- A laboratory power supply has seven keys under one clear film, 0.15 mm thick. This part carries the film over the keys and closes the gap round them to dripping buffer.
- Datum, in mm: x from the supply's middle, y rearward from its front wall.
- It lies with the film in a recess 0.4 deep, and the film must end flush. The recess spans x ±127.2 and y 12.8 to 76.2, less a bay at x ±63.3 behind y 39.2. Corner radii: 1.2 in front, 9.2 at the rear, 12.8 in the bay.
- Six plungers of 18 diameter: (±17.5, 26), (±62.5, 26), (±80.5, 59.5). One of 15: (112.5, 26). Their crowned tops rise 0.2 above the recess's floor and travel 0.25 down.
- Wet gloves, 4 to 35 °C.
- 3,000 a year.

The part has to hold a film down everywhere except over the keys, and leave buffer no way in.

**Thickness.** The recess is 0.4 deep and the film takes 0.15, so the spacer is 0.25 thick. It is polyester film with adhesive on both faces.

**Holes.** They are 18.5 and 15.5 across, 0.5 more than the plungers. The spacer can shift by 0.2 in its recess, so its edge still doesn't cover a centred plunger. The film stays free over the whole key and can bend with it.

**Webs.** In front of the bay the strip is 26 deep, which leaves (26 - 18.5) / 2 = 3.75 beside each hole. That is the narrowest bond between a key and the edge, and wide enough to die-cut and handle.

**One piece.** Separate rings would leave the film hollow between them, 0.25 above the recess's floor. A single steel-rule die cuts outline and holes in one stroke, so the holes keep their places relative to the edge.

The model, in build123d:

```python
"""Key spacer."""

from build123d import *

DEPTH = 79
POD_R = 12
SPACER = 0.25
KEY_D, SMALL_KEY_D, KEY_ROW = 18, 15, 26
KEY_PLAY = 0.25
KEYS = {"step": (-80.5, 59.5), "const": (80.5, 59.5), "stop": (-62.5, KEY_ROW), "down": (-17.5, KEY_ROW),
        "up": (17.5, KEY_ROW), "start": (62.5, KEY_ROW), "light": (112.5, KEY_ROW)}
KEY_FILM_X, KEY_FILM_Y, KEY_FILM_R, KEY_FILM_CUT = 127, (13, 76), (1, 9), (63.5, 39)


def span(half, about=0):
    return about - half, about + half


def outline(xs, ys, r=0):
    """A rectangle with one corner radius, or with (front, rear) radii."""
    with BuildSketch() as sketch:
        with Locations((sum(xs) / 2, sum(ys) / 2)):
            Rectangle(abs(xs[1] - xs[0]), ys[1] - ys[0])
        for end, radius in zip((0, -1), r if isinstance(r, tuple) else (r, r)):
            if radius:
                fillet(sketch.vertices().group_by(Axis.Y)[end], radius)
    return sketch.sketch


def key_d(name):
    return SMALL_KEY_D if name == "light" else KEY_D


def key_film_outline():
    with BuildSketch() as film:
        add(outline(span(KEY_FILM_X), KEY_FILM_Y, KEY_FILM_R))
        add(outline(span(KEY_FILM_CUT[0]), (KEY_FILM_CUT[1], 2 * DEPTH), POD_R + 1), mode=Mode.SUBTRACT)
    return film.sketch


with BuildPart() as spacer:
    with BuildSketch():
        add(key_film_outline())
        for name, at in KEYS.items():
            with Locations(at):
                Circle(key_d(name) / 2 + KEY_PLAY, mode=Mode.SUBTRACT)
    extrude(amount=SPACER)

result = spacer.part
```
